One small part must grip the end of a soft sealing belt and also carry the end of a thin steel band that lies above it. Two go in each air cylinder, so 4,000 are needed a year. x is from the barrel's end, y from the centre, z from the head's seat.

- The belt lies in a channel of y ±8.6, open at the top. Its web is at z −1.34, between ribs whose inner faces are at y ±2.9 and whose tops are at z −0.09.
- The band is 16 mm wide, ends at x 12, and its underside runs at z 0.91.
- A plate covers the head: underside at z 0, but at z 1.16 up to x 21 within y ±11.3.
- Screws in the plate press down at x 4.5, y ±5, and at x 25 and 35, y 0.
- Indoor air, up to 50 °C.

Two levels are needed, 1.44 mm apart, so a flat strip with one joggle does the job. It is laser cut from 301 spring strip, 0.91 mm thick, which sets the band's level directly.

The front is a saddle 22 mm wide. It bridges the 17.2 mm channel and rests on 2.4 mm of seat at each side, so the band's screws press on metal and not on the belt.

Behind it a tongue 4.6 mm wide passes between the ribs with 0.6 mm to spare on each side. A 20° joggle brings it down before the first clamp point at x 25. Its underside is set 0.1 mm into the belt's web, and the two screws add the grip. The tongue ends at x 40, past the second screw.

The part in FreeCAD (millimetres):

```python
"""Belt clamp. Spring strip: a saddle that bridges the belt's bed and carries the band's end, and a joggled tongue that presses on the belt's web.
Here z is from the head's underside, so the head's seat is at PLATE_Z, 59.44."""

import FreeCAD as App
import Part
from FreeCAD import Vector
from math import radians, sin, tan

AXIS_Z = 36
HEAD_L = 45
UP = Vector(0, 0, 1)
BAND_W = 16
BAND_TOP = 60.5
BAND_T = 0.15
BELT_WEB = 22.1
CLAMP_T, CLAMP_FROM, SADDLE_TO, SADDLE_HALF, CLAMP_TO, CLAMP_HALF = 0.91, 0.2, 14, 11, 40, 2.3
JOGGLE_X, JOGGLE_ANGLE, JOGGLE_R, CLAMP_SQUEEZE = 17, 20, 4, 0.1
CLAMP_Z = AXIS_Z + BELT_WEB - CLAMP_SQUEEZE + CLAMP_T  # top of the clamp's tongue
PLATE_Z = BAND_TOP - BAND_T - CLAMP_T


def outline(points, radius=0):
    """A polygon whose corners are rounded by radius, or by a point's third number."""
    radii = [p[2] if len(p) > 2 else radius for p in points]
    corners = [Vector(p[0], p[1], 0) for p in points]
    bends = []
    for i, (p, r) in enumerate(zip(corners, radii)):
        if r == 0:
            bends.append([p])
            continue
        u = (corners[i - 1] - p).normalize()
        v = (corners[(i + 1) % len(corners)] - p).normalize()
        half = u.getAngle(v) / 2
        middle = p + (u + v).normalize() * (r / sin(half) - r)
        bends.append([p + u * (r / tan(half)), middle, p + v * (r / tan(half))])
    edges = []
    for i, bend in enumerate(bends):
        if len(bend) == 3:
            edges.append(Part.Arc(*bend).toShape())
        edges.append(Part.LineSegment(bend[-1], bends[(i + 1) % len(bends)][0]).toShape())
    return Part.Face(Part.Wire(edges))


def belt_clamp_outline(end=CLAMP_TO):
    half = [(CLAMP_FROM, SADDLE_HALF), (SADDLE_TO, SADDLE_HALF), (SADDLE_TO, CLAMP_HALF), (end, CLAMP_HALF)]
    return outline(half + [(x, -y) for x, y in reversed(half)], 1)


a, drop = radians(JOGGLE_ANGLE), PLATE_Z + CLAMP_T - CLAMP_Z
knee, foot, shift = JOGGLE_X, JOGGLE_X + drop / tan(a), CLAMP_T / 2 * tan(a / 2)
side = outline([(0, PLATE_Z), (knee - shift, PLATE_Z, JOGGLE_R), (foot - shift, CLAMP_Z - CLAMP_T, JOGGLE_R + CLAMP_T), (HEAD_L, CLAMP_Z - CLAMP_T),
                (HEAD_L, CLAMP_Z), (foot + shift, CLAMP_Z, JOGGLE_R), (knee + shift, PLATE_Z + CLAMP_T, JOGGLE_R + CLAMP_T), (0, PLATE_Z + CLAMP_T)])
side.rotate(Vector(0, 0, 0), Vector(1, 0, 0), 90)
side.translate(Vector(0, -BAND_W, 0))
strip = side.extrude(Vector(0, 2 * BAND_W, 0))
clamp = strip.common(belt_clamp_outline().extrude(UP * (BAND_TOP + 1)))

result = clamp
Part.show(result)
```
